The scrubbing surface of a pool robot's brush is made in sections that the owner must be able to renew by hand with the brush in place, and this one fills the 10.5 mm nearest the robot's middle. It sits on a hollow plastic reel of 63 mm outside diameter and 3.1 mm wall, with a slot 7.2 mm wide along its whole length, which turns at 120 rpm about an axis 53.7 mm above the floor, under a hood of 58 mm radius. It should sweep the floor without lifting the robot, which weighs only a few newtons in water; plan for 60,000 a year.

To come off a reel that stays in place, the ring must open. It is moulded in soft TPE with a 2.4 mm seam and a hook on each side of it, both of which catch behind the reel's wall.

The hooks go in one after the other. The first neck takes 2.3 mm of the 7.2 mm slot and leaves 4.9 mm for the second hook, which is 4.6 mm wide. The ring's bore is 1 mm smaller than the reel, so it grips.

There are 24 flaps, moulded to 53.7 mm radius. The reel spreads the ring by up to 0.5 mm all round, so the flaps reach 54.2 mm and press 0.5 mm into the floor. Contact then lasts about 7.8° either side of the lowest point, while the flaps are 15° apart. So practically one flap at a time carries load, and the lift stays small. At the ring's outer end, the reel's taper and the moulding draft leave a press of about 0.2 mm, so the flaps still touch over their full length. Moulded to 54.2 mm, they would reach 54.7 mm on the reel, press 1 mm into the floor and touch it for about 11° either side. Two of them would then bear for nearly half the time. A whole second row would lift the robot's tail; this ring's share of it is about 0.14 N, as it has 10.5 mm of the brush's 233 mm, and a row takes 3 N. The brush's longer sections have the same bore and flaps moulded to 54.2 mm radius, but must not simply be cut alike: the reel narrows to 61.9 mm halfway along and hardly spreads those that sit there, so their flaps would barely reach the floor or miss it. The outermost, at the reel's other 63 mm end, is spread by up to 0.5 mm too, so the longer ring needs a sum of its own. Each flap thins from 2 mm to 1.4 mm at the tip and is 9.5 mm long, 1 mm shorter than the section, which leaves it free of the next one.

The model, in build123d:

```python
"""Short fin ring, as moulded. z runs along the reel's axis, from the ring's end nearest the robot's middle; AXLE_Z and BRUSH_Z are heights above the floor."""

import math
from functools import cache
from build123d import *

DRAFT = 0.6
SIDES = (1, -1)
ADD = Mode.ADD
CUT = Mode.SUBTRACT
AXLE_Z = 83
RING_TEETH = 84
RING_MODULE = 1.5
BRUSH_TEETH, BRUSH_ANGLE, BRUSH_PRESS = 15, -34.5, 0.5  # meant for one row of flaps at a time on the floor, with 3 N across the whole brush; a second would lift the tail in water
BRUSH_REACH = RING_MODULE * (RING_TEETH - BRUSH_TEETH) / 2
BRUSH_Z = AXLE_Z + BRUSH_REACH * math.sin(math.radians(BRUSH_ANGLE))
RING_SPREAD = 0.5  # how far the reel spreads the ring, in radius
BRUSH_R = BRUSH_Z + BRUSH_PRESS - RING_SPREAD  # as moulded
BRUSH_FINS = 24
FLAP_SHORT = 10.5
FLAP_SLIT = 1
CORE_D = 63
CORE_WALL = 3.1
CORE_SLOT = 7.2
RING_SEAM = 2.4


def lean(height, draft=DRAFT):
    return height * math.tan(math.radians(draft))


def outline(points, radii=0):
    """A closed polygon, with one radius or one for each corner."""
    points = [Vector(p) for p in points]
    radii = radii if isinstance(radii, (list, tuple)) else [radii] * len(points)
    arcs, ends = [], []
    for a, b, c, r in zip(points[-1:] + points[:-1], points, points[1:] + points[:1], radii):
        u, v = (a - b).normalized(), (c - b).normalized()
        half = math.acos(u.dot(v)) / 2
        ends.append((b + u * (r / math.tan(half)), b + v * (r / math.tan(half))))
        arcs.append([Edge.make_three_point_arc(ends[-1][0], b + (u + v).normalized() * (r / math.sin(half) - r), ends[-1][1])] if r else [])
    return Wire([e for k, arc in enumerate(arcs) for e in (Edge.make_line(ends[k - 1][1], ends[k][0]), *arc)])


def ruled(*wires):
    """Straight faces from wire to wire."""
    return Solid.make_loft(list(wires), ruled=True)


def block(xs, ys, zs, along="z", r=0, draft=DRAFT):
    """A box with corner radius r that narrows by the draft from the first to the second value along its axis."""
    spans = dict(x=xs, y=ys, z=zs)
    start, end = spans[along] if draft >= 0 else spans[along][::-1]
    first, second = {"x": "yz", "y": "zx", "z": "xy"}[along]
    grow = lean(abs(end - start), max(-draft, 0))
    w, h = (abs(spans[k][1] - spans[k][0]) / 2 + grow for k in (first, second))
    foot = Face(outline([(-w, -h), (w, -h), (w, h), (-w, h)], r + grow if r else 0))
    solid = Solid.extrude_taper(foot, (0, 0, abs(end - start)), abs(draft)) if draft else Solid.extrude(foot, (0, 0, abs(end - start)))
    unit = lambda k: Vector(*(float(k == axis) for axis in "xyz"))
    return Plane(Vector(*(start if k == along else sum(spans[k]) / 2 for k in "xyz")), x_dir=unit(first), z_dir=unit(along) * (end - start)) * solid


def turned(profile, mode=ADD):
    """A profile of (radius, z) turned about z."""
    add(Solid.revolve(Face(outline([(r, 0, z) for r, z in profile])), 360, Axis.Z), mode=mode)


def make_fin_ring(length):
    """One row of soft flaps, open at a seam whose two hooks catch in the core's slot: it is peeled off and renewed by hand, with the brush in place."""
    r, high, catch = CORE_D / 2 - RING_SPREAD, length - 0.3, CORE_D / 2 - CORE_WALL - 0.9
    flap = lambda z, k: outline([(r + 1, -1 + k, z), (BRUSH_R - k, -0.7 + k, z), (BRUSH_R - k, 0.7 - k, z), (r + 1, 1 - k, z)])
    seam, neck = RING_SEAM / 2, CORE_SLOT / 2 - 0.1
    hook = [(r + 1, seam), (catch - 3.5, seam), (catch - 3.5, neck - 0.7), (catch - 0.8, neck + 2.3), (catch, neck + 2.3), (catch + 0.3, neck), (r + 1, neck)]
    with BuildPart() as ring:
        turned([(r, 0), (r + 2.9, 0), (r + 2.9 - lean(high), high), (r + lean(high), high)])
        with PolarLocations(0, BRUSH_FINS, start_angle=180 / BRUSH_FINS):
            add(ruled(flap(0, 0), flap(length - FLAP_SLIT, lean(length, 0.52))))
        add([Solid.extrude(Face(outline([(x, s * y) for x, y in hook])), (0, 0, high)) for s in SIDES])
        add(block((20, 40), (-seam, seam), (-1, length), draft=0), mode=CUT)
    return ring.part


@cache
def make_short_fin_ring():
    return make_fin_ring(FLAP_SHORT)


result = make_short_fin_ring()
```
